An air cylinder's rod presses on the edge of an ABS moulding. This part goes on the rod's end and makes the contact.

- Force: up to 376 N, straight along the rod.
- Moulding: a flat upright edge, 6.5 mm deep. Its top is only 0.8 mm above the rod's axis. Pressure must stay under 25 MPa.
- Rod: 7.94 mm diameter, chamfered to a 6.5 mm end face, with an M4 thread 9.5 mm deep. A spanner can hold the rod; the part must be tightened from the front.
- With no moulding loaded, the rod runs on into a slot 14 mm wide, whose floor is 7.2 mm below the axis. The slot ends 11 mm beyond the rod's end face.
- Chips and coolant mist.
- 10 a year.

Pressure decides the front face. The moulding's edge ends 0.8 mm above the axis, so about a third of a 6.5 mm round face misses it. A 6.5 mm flat, less the key socket, leaves 17 mm² in contact: 376 / 17 = 22 MPa.

Around the flat a dome falls away to a 10.5 mm rim, so the flat's outer edge is blunt where it meets the plastic. That diameter leaves 1.75 mm a side in the slot, and the 5 mm height stops 6 mm short of its end.

The tip is turned in one piece with its M4 stud from free-cutting steel, then blackened. The stud is 7.5 mm long for a 9.5 mm thread, so the shoulder seats on the rod before the stud bottoms. A relief behind the shoulder lets the thread run out. The 2.5 mm hexagon socket is broached 2 mm deep over a 2.8 mm pilot hole, which takes the broach's chips.

The model, in CadQuery:

```python
"""Rod tip."""

import math
import cadquery as cq

LEAD_IN = 0.5
M4 = (4, 0.7, 3.3)
TIP_D, TIP_H, TIP_RIM, TIP_FLAT_D = 10.5, 5, 1.5, 6.5  # the flat keeps the pressure on the moulding under 25 MPa
TIP_KEY, TIP_KEY_DEPTH, TIP_PILOT_DEPTH = 2.5, 2, 2.8  # hexagon socket, with room for the broach's chips
TIP_STUD_L, TIP_RELIEF_W, TIP_RELIEF_D = 7.5, 1.5, 3.1


def drilled(d, depth, point=118):
    """A drilled blind hole that runs along +Z from z = 0."""
    return (
        cq.Workplane("XZ")
        .polyline([(0, 0), (d / 2, 0), (d / 2, depth), (0, depth + d / 2 / math.tan(math.radians(point / 2)))])
        .close()
        .revolve(360, (0, 0), (0, 1))
    )


pilot = drilled(TIP_KEY, TIP_PILOT_DEPTH)
socket = (
    cq.Workplane("XY", origin=(0, 0, -TIP_H))
    .polygon(6, TIP_KEY / math.cos(math.radians(30)))
    .extrude(TIP_KEY_DEPTH)
)

tip = (
    cq.Workplane("XZ")
    .moveTo(0, -TIP_H)
    .lineTo(0, TIP_STUD_L)
    .lineTo(M4[0] / 2 - LEAD_IN, TIP_STUD_L)
    .lineTo(M4[0] / 2, TIP_STUD_L - LEAD_IN)
    .lineTo(M4[0] / 2, TIP_RELIEF_W)
    .lineTo(TIP_RELIEF_D / 2, TIP_RELIEF_W)
    .lineTo(TIP_RELIEF_D / 2, 0)
    .lineTo(TIP_D / 2, 0)
    .lineTo(TIP_D / 2, -TIP_RIM)
    .tangentArcPoint((TIP_FLAT_D / 2, -TIP_H), relative=False)  # the dome leaves the rim at a tangent
    .close()
    .revolve(360, (0, 0), (0, 1))
    .cut(pilot.translate((0, 0, -TIP_H)))
    .cut(socket)
)

result = tip
```
